Design the inner arm of a turning door latch; two per aircraft make 20 a year. Measure depth inward from the door's inside face, at the turning axis; the door is curved, hollow side inward, to a radius of about 800 mm at the upper latch. A 16 mm knob stub comes through the door. At depth 2.8 it steps to 12 mm across flats and runs on for 13.7 mm, and a screw with a 20 mm washer closes its end. The fixed keeper's face lies at depth 8.6 and covers radii from 44 to 62 mm; its ledge lies 12 mm below the turning axis. As a detent, an 8 mm rubber bumper stands 1.4 mm proud of the keeper's face, 19 mm above the axis and 50 mm along the closed arm; the arm comes down over it and must then lie clear of it. A foam washer, 30 x 17 x 4 mm, must be squeezed by about 30% against the door to give friction. Air suction pulls the door outward with 45 N at each latch. The latch is worked by hand outdoors.

The arm must reach behind the keeper, so it extends 58 mm from the axis and overlaps it by 14 mm. It is 24 mm wide: half of that is the ledge's 12 mm, so the closed arm lies level on the ledge. Its front face passes 0.2 mm behind the keeper, and so squeezes the bumper by 1.2 mm on its way; closed, the arm lies over 3 mm clear of it.

At the edge of the hub, 45 N x 33.5 mm bends a section of 24 x 8 mm to 6 MPa, which PA12 carries easily. Arm, hub and flatted bore come out as one sintered piece without a tool.

The hub is 14 mm long against the stub's 13.7 mm, so the screw clamps the cam against the step instead of bottoming on the stub. The bore has 0.3 mm of play on the flats. Round it, a 35 mm rim forms a recess 2.2 mm deep that centres the foam. The recess floor lies 2.8 mm from the door, which squeezes the 4 mm foam by 30%. The rim itself would stay 0.6 mm clear of a flat door; the curve takes 0.2 mm of that at the upper latch, and 0.4 mm is left.

CAD program (OpenSCAD, mm):

```openscad
// Latch cam.
//
// z = 0 is the inner end, under the screw's washer, at depth 16.8; z runs outward to the door, and y along the arm.
// LATCH_GRIP is the depth of the stub's step from the door's outside face; the door is 2.8 thick (OUTER).

$fn = 96;

OUTER = [0, 2.8];
LATCH_STUB = 16;
LATCH_FLATS = 12;
LATCH_GRIP = 5.6;
LATCH_FOAM = [30, 17, 4];  // the friction washer, squeezed by 30% in a recess of the cam
LATCH_PLAY = 0.6;
CAM_HUB = 14;
CAM_T = 8;
CAM_REACH = 58;
CAM_WIDTH = 24;

rim = CAM_HUB + LATCH_GRIP - OUTER[1] - LATCH_PLAY;
eps = 0.01;

module disc(d, z0, z1) {
    translate([0, 0, z0])
        cylinder(d = d, h = z1 - z0);
}

module arm() {
    linear_extrude(CAM_T)
        hull()
            for (y = [0, CAM_REACH - CAM_WIDTH / 2])
                translate([0, y])
                    circle(d = CAM_WIDTH);
}

module stub_hole() {
    translate([0, 0, -eps])
        linear_extrude(CAM_HUB + 2 * eps)
            intersection() {
                circle(r = LATCH_STUB / 2 + 0.15);
                square([LATCH_FLATS + 0.3, LATCH_STUB + 2], center = true);
            }
}

difference() {
    union() {
        arm();
        disc(LATCH_FOAM[0] + 5, 0, rim);
    }
    disc(LATCH_FOAM[0] + 0.6, CAM_HUB, rim + eps);
    stub_hole();
}
```
